- Job: a dark lining for the recess in a mower's silver shell where the camera head stands, so that paint doesn't glare into the lenses.
- Datum: middle of the front axle; y rearward, z from the ground, mm.
- Shell recess: half width 47 at y -168, 62.5 at -76 and 66 at 112, taken at z 222; sides lean 3 degrees. Floor z 184 at y -117, 198 from -74 to 24, 226 from 72 on.
- Antenna neck: 128 across, about y 140.
- Camera head: its underside rises rearward by 1 degree from z 201 at y -62. M4 screws from below at (±30, -45) and (±30, 8); lead at (0, -46), through a 12 mm hole in the shell; its grommet reaches 3.8 mm below the head, with a lip 14.6 across.
- Camera hood: stands on it, with 4.2 mm screws from below at (±52, 84).
- Load: someone leans on the head, 200 N.
- Sun and rain; 20,000 a year.

The tray lies in full sun in front of the lenses, so it is moulded in black ASA, which keeps its colour without paint.

It follows the recess with a 2 mm wall and 0.2 mm of play at the sides, and its floor lies on the shell. The upper edge ends 0.4 mm below the shell's surface, so it never stands proud. In front the tray ends at y -116, where the recess is about 4 mm deep. The recess runs out only near y -150, and a longer tray would thin to a feather edge before it got there. These last 35 mm would stay silver before the lenses, so the shell's designer is asked to have the recess painted matt black from y -110, 6 mm in under the tray, to its front end, over its whole width of up to 110 mm. At the rear it is cut out to 134 mm round the antenna's neck, which leaves an ear on each side for the hood's screws.

The camera's underside slopes, and a flat floor would touch it along one edge only. Four bosses, 10 mm across, therefore rise from the floor to z 201.3 in front and 202.2 behind, at their middles. Their tops slope by the same 1 degree, since a level one would touch the head at its front edge only and stand 0.17 mm open at its rear. The screws pass through them into the head, so the tray is only squeezed. Leaning on the middle of the head then puts 50 N on each boss, under 1 MPa; leaning on a front corner puts about 220 N on the nearest one, 3.6 MPa on its 62 mm², which ASA still bears easily. The lead's hole is 15 mm, wider than the shell's, because the lip of the lead's grommet reaches into it.

The part in CadQuery (millimetres):

```python
"""Camera tray."""

import math
import cadquery as cq

SIDES = (1, -1)
DRAFT = 1
COVE = 1.5
SKIN = 2.8
BACK = [
    (-232, 142, (62, 141), (76, 140.3), (215, 127), (235, 126), (255, 127)),
    (-198, 156, (65, 154.6), (78, 153.8), (211, 139), (233, 139), (255, 143)),
    (-166, 169.5, (68, 167.7), (81, 166.5), (202, 151), (228, 157), (255, 173)),
    (-135, 182, (71, 179.5), (87, 176.5), (180, 165), (212, 186), (255, 229)),
    (-103, 193, (74, 190), (93, 187), (151, 179), (188, 210), (255, 281)),
    (-70, 204, (77, 200), (98, 195.5), (131, 192), (188, 235), (255, 292)),
    (-35, 214, (80, 210), (104, 204), (129, 203), (188, 249), (255, 300)),
    (0, 222, (83, 218), (110, 211), (129, 212), (188, 255), (255, 299)),
    (35, 229, (86, 225), (116, 217.5), (131, 217), (188, 254), (255, 280)),
    (70, 235, (89, 230), (122, 222.5), (135, 219), (188, 247), (255, 234)),
    (105, 239, (92, 234), (127, 226.5), (142, 213), (188, 226), (255, 170)),
    (140, 242, (94, 237), (130, 229), (157, 192), (192, 187), (255, 132)),
    (178, 244, (96, 239), (132, 231), (167, 176), (200, 161), (255, 128)),
    (220, 245, (97, 240), (132, 232), (167, 176), (200, 158), (255, 130)),
    (265, 246, (97, 241), (132, 233), (167, 176), (200, 158), (255, 130)),
    (310, 246, (97, 241), (132, 233), (167, 176), (200, 158), (255, 130)),
    (355, 246, (97, 241), (132, 233), (167, 176), (200, 158), (255, 130)),
    (398, 245, (96, 240.5), (131, 233), (167, 176), (200, 158), (255, 130)),
    (435, 244, (95, 239.5), (130, 232.5), (164, 176), (198, 158), (255, 130)),
    (468, 242.5, (87, 238.5), (123, 231.5), (150, 176), (190, 158), (255, 130)),
    (496, 241, (70, 238), (106, 230.5), (125, 176), (175, 158), (255, 130)),
    (524, 239, (42, 237), (72, 229.5), (86, 176), (150, 158), (255, 130)),
]
VALLEY_FILL = {70: (0.5, -0.5), 105: (1.5, -1.5), 140: (1.5, -2)}  # by the y of a row of BACK: behind the shell's wheel arches the valley is steep, and is moved this much (x, z) at the depth SKIN, so that the shell's wall stays whole
BAY = [(47, -168, 4), (62.5, -76, 150), (66, 112, 4)]  # half of the camera's recess
BAY_Z, NECK_Z, NECK_R = 198, 226, 64
BAY_FLOOR = [(-175, 169), (-117, 184), (-74, BAY_Z), (24, BAY_Z), (72, NECK_Z), (220, NECK_Z)]
CAP_Y = 140
LARGE = (9, 3.3, 4.6)
FINE_DRAFT = 0.6  # ribs, bosses and core pins
CAMERA_Y = -62
CAMERA_Z = 201
CAMERA_FEET, HOOD_FEET = [(30, -45), (30, 8)], [(52, 84)]
LEAD_HOLES = {"camera": (0, -46)}


def set_out(points, grow):
    """The corners of a counter-clockwise outline, set out by grow, each with the directions into and out of it."""
    pts = [cq.Vector(p[0], p[1], 0) for p in points]
    corners = []
    for k, here in enumerate(pts):
        a, b = (here - pts[k - 1]).normalized(), (pts[(k + 1) % len(pts)] - here).normalized()
        corners.append((here + cq.Vector(a.y + b.y, -a.x - b.x, 0) * (grow / (1 + a.dot(b))), a, b))
    return corners


def outline(points, z, grow=0.0):
    """A closed wire at height z round convex corners (x, y, radius), set out by grow."""
    arcs = []
    for (tip, a, b), point in zip(set_out(points, grow), points):
        tip = tip + cq.Vector(0, 0, z)
        r = max(point[2] + grow, 0.3)
        half = math.acos(a.dot(b)) / 2
        arcs.append([tip - a * (r * math.tan(half)), tip + (b - a).normalized() * (r / math.cos(half) - r), tip + b * (r * math.tan(half))])
    edges = []
    for one, after in zip(arcs, arcs[1:] + arcs[:1]):
        edges += [cq.Edge.makeThreePointArc(*one), cq.Edge.makeLine(one[-1], after[0])]
    return cq.Wire.assembleEdges(edges)


def both(half):
    """An outline from its +x half."""
    return [*half, *((-p[0], *p[1:]) for p in half[::-1] if p[0])]


def holes(spots, z0, z1, d=LARGE[2]):
    return cq.Workplane("XY", origin=(0, 0, z0)).pushPoints(spots).circle(d / 2).extrude(z1 - z0)


def pairs(points):
    return [(s * x, y) for x, y in points for s in SIDES]


def sunk(rows, depth, breaks):
    """Rows of points, each in a plane of its own, moved depth under the skin that they span; mitred at the creases in breaks."""
    out = []
    for i, row in enumerate(rows):
        square, moved = cq.Vector(0, 0, 1).cross(row[-1] - row[0]).normalized(), []
        for k, p in enumerate(row):
            run = rows[min(i + 1, len(rows) - 1)][k] - rows[max(i - 1, 0)][k]
            run = run * math.copysign(1, run.dot(square))
            before, after = row[max(k - 1, 0)], row[min(k + 1, len(row) - 1)]
            if not 0 < k < len(row) - 1:
                ways = [after - before]
            elif k in breaks:
                ways = [p - before, after - p]
            else:
                ways = [(p - before).normalized() + (after - p).normalized()]
            normals = [square.cross(w).normalized() for w in ways]
            deep = [depth * math.hypot(1, n.dot(run) / run.dot(square)) for n in normals]
            shift = (normals[0] + normals[-1]) * (sum(deep) / len(deep) / (1 + normals[0].dot(normals[-1])))
            moved.append(p + shift)
        out.append(moved)
    return out


def lofted(rows, depth, breaks):
    """The solid under a skin through rows of points, with creases at the indices in breaks."""
    wires, ends = [], [0, *breaks, len(rows[0]) - 1]
    for row in sunk(rows, depth, breaks):
        runs = [row[a:b + 1] for a, b in zip(ends, ends[1:])]
        feet = [row[-1], cq.Vector(row[-1].x, row[-1].y, 80 - depth), cq.Vector(row[0].x, row[0].y, 80 - depth), row[0]]
        edges = [cq.Edge.makeSpline(r, parameters=list(range(len(r)))) if len(r) > 2 else cq.Edge.makeLine(*r) for r in runs]
        edges += [cq.Edge.makeLine(a, b) for a, b in zip(feet, feet[1:])]
        wires.append(cq.Wire.assembleEdges(edges))
    return cq.Workplane(obj=cq.Solid.makeLoft(wires))


def back(depth=0.0):
    rows = []
    for y, crown, shoulder, foot, valley, *wing in BACK:
        side = [shoulder, foot, [at + fill * depth / SKIN for at, fill in zip(valley, VALLEY_FILL.get(y, (0, 0)))], *wing]
        rows.append([*(cq.Vector(-x, y, z) for x, z in side[::-1]), cq.Vector(0, y, crown), *(cq.Vector(x, y, z) for x, z in side)])
    return lofted(rows, depth, (2, 3, 4, 6, 7, 8))


def bay(depth, play, cove):
    """The recess in which camera and antenna stand, depth larger all round and play narrower, with a cove round its floor."""
    profile = [(tip.x, tip.y) for tip, _, _ in set_out([*BAY_FLOOR, (220, 300), (-175, 300)], depth)]
    floor = cq.Workplane("YZ", origin=(-90, 0, 0)).polyline(profile).close().extrude(180)
    grow = depth - play + 2.5
    walls = cq.Solid.makeLoft([outline(both(BAY), 270, grow), outline(both(BAY), 150, grow - 120 * math.tan(math.radians(3)))], True)
    neck_r = NECK_R + 2 + depth - play
    neck = cq.Solid.makeCone(neck_r - 120 * math.tan(math.radians(2)), neck_r, 120, cq.Vector(0, CAP_Y, 150), cq.Vector(0, 0, 1))
    recess = cq.Workplane(obj=walls).union(cq.Workplane(obj=neck)).intersect(floor)
    floor_edges = [edge for face in recess.faces().vals() if face.normalAt().z < -0.7 for edge in face.Edges()]
    rim = [edge for edge in floor_edges if sum(edge.isSame(other) for other in floor_edges) == 1]
    return recess.newObject(rim).fillet(cove)


def tray_front():
    """How far the tray reaches; ahead of it the shell's recess is silver, and has yet to be painted matt black."""
    return (
        cq.Workplane("XY", origin=(0, 0, 170))
        .polyline(both([(55, -116), (90, -60), (90, 130)])).close()
        .extrude(90)
        .edges("|Z").edges("<Y").fillet(12)
    )


def camera_floor(y):
    return CAMERA_Z + (y - CAMERA_Y) * math.tan(math.radians(DRAFT))


tray = bay(0, 0.2, COVE).cut(bay(-2, 0.2, 1)).intersect(back(0.4)).intersect(tray_front())

under_head = (
    cq.Workplane("YZ", origin=(-40, 0, 0))
    .polyline([(-60, 190), (20, 190), (20, camera_floor(20)), (-60, camera_floor(-60))]).close()
    .extrude(80)
)
for x, y in pairs(CAMERA_FEET):  # the bosses' tops slope with the head's underside
    height = camera_floor(y + 10) - (BAY_Z + 1)
    boss = cq.Solid.makeCone(5 + height * math.tan(math.radians(FINE_DRAFT)), 5, height, cq.Vector(x, y, BAY_Z + 1), cq.Vector(0, 0, 1))
    tray = tray.union(cq.Workplane(obj=boss).intersect(under_head))

tray = (
    tray.cut(holes([(0, CAP_Y)], 200, 260, 2 * NECK_R + 6))
    .cut(holes(pairs(CAMERA_FEET), 190, 210))
    .cut(holes(pairs(HOOD_FEET), 220, 235))
    .cut(holes([LEAD_HOLES["camera"]], 190, 210, 15))
)

result = tray
```
